Each corner of a vehicle's lifting frame needs a bracket for the pin that a push link turns on. Measure from the pin's axis and from the vertical plane of the frame's two M8 screws. The frame's flat underside is 30 mm above the axis; the screws come down through it, 44 mm apart. The pin is 20 mm, slides in from outside, and is held by a keeper plate with two M5 screws 17 mm below the axis and 14 mm to either side. The link's middle runs 19.5 mm inboard of the screw plane and its near face 12 mm; a guard sheet hangs 20 mm outboard, and keeper and screw heads take 9 mm of that. The link pushes up with as much as 5.8 kN. Annual quantity: 2,400.

A plain block does this job. It is sawn from bright C45 flat bar, 64 × 60 × 20 mm, whose drawn faces need no milling; then it is reamed and tapped.

The thickness of 20 mm leaves 2 mm to the link, and just enough room outside for the keeper and its screws. The link pushes 9.5 mm beyond the block's inner face, so the block tries to tip about that edge. The screws sit 10 mm from it and must hold 5.8 × 9.5 / 10 = 5.5 kN between them, 2.8 kN each.

Their threads run 18 mm deep from the top. They end 2 mm above the top of the pin's bore. Only the drilled holes under them, 22 mm from the middle, reach down beside it, with 10 mm of steel between. The two M5 threads for the keeper are blind and lie below the bore. A 0.5 mm lead-in helps the pin enter.

The model, in CadQuery:

```python
"""Lift lug. About the pin's axis, with y pointing down and z = 0 on its outer face."""

import cadquery as cq

ENDS = (-1, 1)  # either side of the pin
PITCH = {3: 0.5, 4: 0.7, 5: 0.8, 6: 1, 8: 1.25, 10: 1.5}
LEAD_IN = 0.5
PIN_D = 20
KEEPER_BOLTS = [(-14, 17), (14, 17)]
LUG_THREADS = ((5, 10), (8, 18))
LUG = (64, 60, 20)
LUG_BOLT = 22


def tap_drill(d):
    return round(d - PITCH[d] + 0.01, 1)


def drill_depth(d, depth):
    return depth + 3 * PITCH[d]


def blind_thread(d, depth):
    """A tapped hole down from z = 0, with the drilled room under it."""
    core, bottom = tap_drill(d), drill_depth(d, depth)
    return (
        cq.Workplane("XZ")
        .polyline(
            [
                (0, 0),
                (d / 2, 0),
                (d / 2, -depth),
                (core / 2, -depth),
                (core / 2, -bottom),
                (0, -bottom - 0.3 * core),
            ]
        )
        .close()
        .revolve(360, (0, 0, 0), (0, 1, 0))
    )


lug = (
    cq.Workplane("XY", origin=(0, 0, -LUG[2]))
    .box(*LUG, centered=(True, True, False))
    .faces(">Z")
    .workplane(origin=(0, 0, 0))
    .cskHole(PIN_D, PIN_D + 2 * LEAD_IN, 90)
)

for x, y in KEEPER_BOLTS:
    lug = lug.cut(blind_thread(*LUG_THREADS[0]).translate((x, y, 0)))

for end in ENDS:
    lug = lug.cut(
        blind_thread(*LUG_THREADS[1])
        .rotate((0, 0, 0), (1, 0, 0), 90)
        .translate((end * LUG_BOLT, -LUG[1] / 2, -LUG[2] / 2))
    )

result = lug
```
